A hip servo stands shaft-up inside a robot leg. This level part ties it to the leg's upright plate. Datum: servo shaft axis; y toward the upright plate, x along it, mm.

1. The upright plate's near face is at y = 6.2, and it is 3 thick. It has slots for 3 mm tabs at x = −14.5 to −8.5 and x = 14 to 20, and an M2 × 8 screw comes through it at x = 11.
2. Servo case 22.8 × 12.2, long side along y, centred at y = −5.4. It rises 4 mm above its ears. The part rests on the free ear, whose M2 hole is at y = −19.4; the other ear sits in a slot of its own in the upright plate.
3. The joint comes apart for servo changes.
4. Between leg and servo it carries about 6 N sideways, 2.6 N upward and the servo's stall torque of 0.18 N·m.
5. The part turns with the leg and must stay within 24 mm of the axis, to miss a standoff.
6. Cheap; 3,000 a year.

The part has to sit round the servo and reach the upright plate, all at one level. A flat fork of 3 mm laser-cut acrylic does it.

A 12.5 mm wide opening takes the case and runs out toward the upright plate, which closes it. Each side keeps 3.75 mm of sheet. Toward the upright plate the sides flare out in 15 mm curves, so the joint is 39.5 mm long and takes the torque better than the 20 mm wide body would.

Two tabs locate it but wouldn't hold it, and glue would trap the servo. I cut a T-slot at x = 11 instead. The M2 screw enters a 2.2 mm neck and pulls on a nut in a 4.3 × 1.9 mm pocket. The slot is 5.6 mm deep for the 5 mm of screw that comes through.

The free end stops at y = −22.3. With 4 mm corner radii its farthest point is 23.3 mm from the axis, inside the 24 mm allowed.

The part in FreeCAD (millimetres):

```python
"""Servo plate."""

import math

import FreeCAD as App
import Part
from FreeCAD import Vector

T = 3  # acrylic sheet
M3, M2 = 3, 2
M2_HOLE = 2.2
NUT_AF, NUT_T = {M3: 5.5, M2: 4}, {M3: 2.4, M2: 1.6}
NUT_PLAY, T_SLOT_NECK, T_SLOT_DEPTH = 0.3, 2.5, 5.6
CASE_L = 22.8
CASE_W = 12.2
SHAFT_IN = 6  # from the nearer end of the case
CASE_MID = SHAFT_IN - CASE_L / 2
EAR_PITCH = 28
EAR_X = (CASE_MID - EAR_PITCH / 2, CASE_MID + EAR_PITCH / 2)
WINDOW_L, WINDOW_W = CASE_L + 0.5, CASE_W + 0.3
PLATE_W = 6.2
PLATE_IN = -17.5
PLATE_CORNER_R = 4
SERVO_TABS = ((-14.5, -8.5), (14, 20))
SERVO_BOLT_U = 11
SERVO_PLATE_END, SERVO_PLATE_HALF, GUSSET_W, GUSSET_U, GUSSET_R, GUSSET_LAND = -22.3, 10, -11, 22, 15, 3
HIP_EAR = (0, EAR_X[0])


def make_tabs(tabs):
    return [Part.makeBox(end - start, T, T, Vector(start, PLATE_W, 0)) for start, end in tabs]


def t_slot(u):
    """Way for an M2 screw in from the leg plate, and the pocket for its nut."""
    way = Part.makeBox(M2_HOLE, T_SLOT_DEPTH, T, Vector(u - M2_HOLE / 2, PLATE_W - T_SLOT_DEPTH, 0))
    nut_w, nut_t = NUT_AF[M2] + NUT_PLAY, NUT_T[M2] + NUT_PLAY
    pocket = Part.makeBox(nut_w, nut_t, T, Vector(u - nut_w / 2, PLATE_W - T_SLOT_NECK - nut_t, 0))
    return way.fuse(pocket)


def gusset_arc(start, end):
    """Arc of GUSSET_R that bows to the left of the way from start to end."""
    chord = end - start
    sagitta = GUSSET_R - math.sqrt(GUSSET_R**2 - (chord.Length / 2) ** 2)
    left = Vector(-chord.y, chord.x, 0) * (sagitta / chord.Length)
    return Part.Arc(start, (start + end) * 0.5 + left, end).toShape()


half, land, tabs, slot = SERVO_PLATE_HALF, PLATE_W - GUSSET_LAND, make_tabs(SERVO_TABS), t_slot(SERVO_BOLT_U)
points = [
    Vector(-half, GUSSET_W, 0),
    Vector(-half, SERVO_PLATE_END, 0),
    Vector(half, SERVO_PLATE_END, 0),
    Vector(half, GUSSET_W, 0),
    Vector(GUSSET_U, land, 0),
    Vector(GUSSET_U, PLATE_W, 0),
    Vector(PLATE_IN, PLATE_W, 0),
    Vector(PLATE_IN, land, 0),
]
edges = Part.makePolygon(points[:4]).Edges
edges.append(gusset_arc(points[3], points[4]))
edges += Part.makePolygon(points[4:]).Edges
edges.append(gusset_arc(points[7], points[0]))
plate = Part.Face(Part.Wire(edges)).extrude(Vector(0, 0, T))

corners = [
    e
    for e in plate.Edges
    if e.BoundBox.ZLength > T / 2 and abs(e.CenterOfMass.y - SERVO_PLATE_END) < 0.01
]
plate = plate.makeFillet(PLATE_CORNER_R, corners)
plate = plate.multiFuse(tabs).removeSplitter()

# SG90 case, open toward the leg plate
window = Part.makeBox(WINDOW_W, WINDOW_L, T, Vector(-WINDOW_W / 2, CASE_MID - WINDOW_L / 2, 0))
ear_hole = Part.makeCylinder(M2_HOLE / 2, T, Vector(HIP_EAR[0], HIP_EAR[1], 0))
plate = plate.cut(window).cut(ear_hole).cut(slot)

result = plate.removeSplitter()
Part.show(result)
```
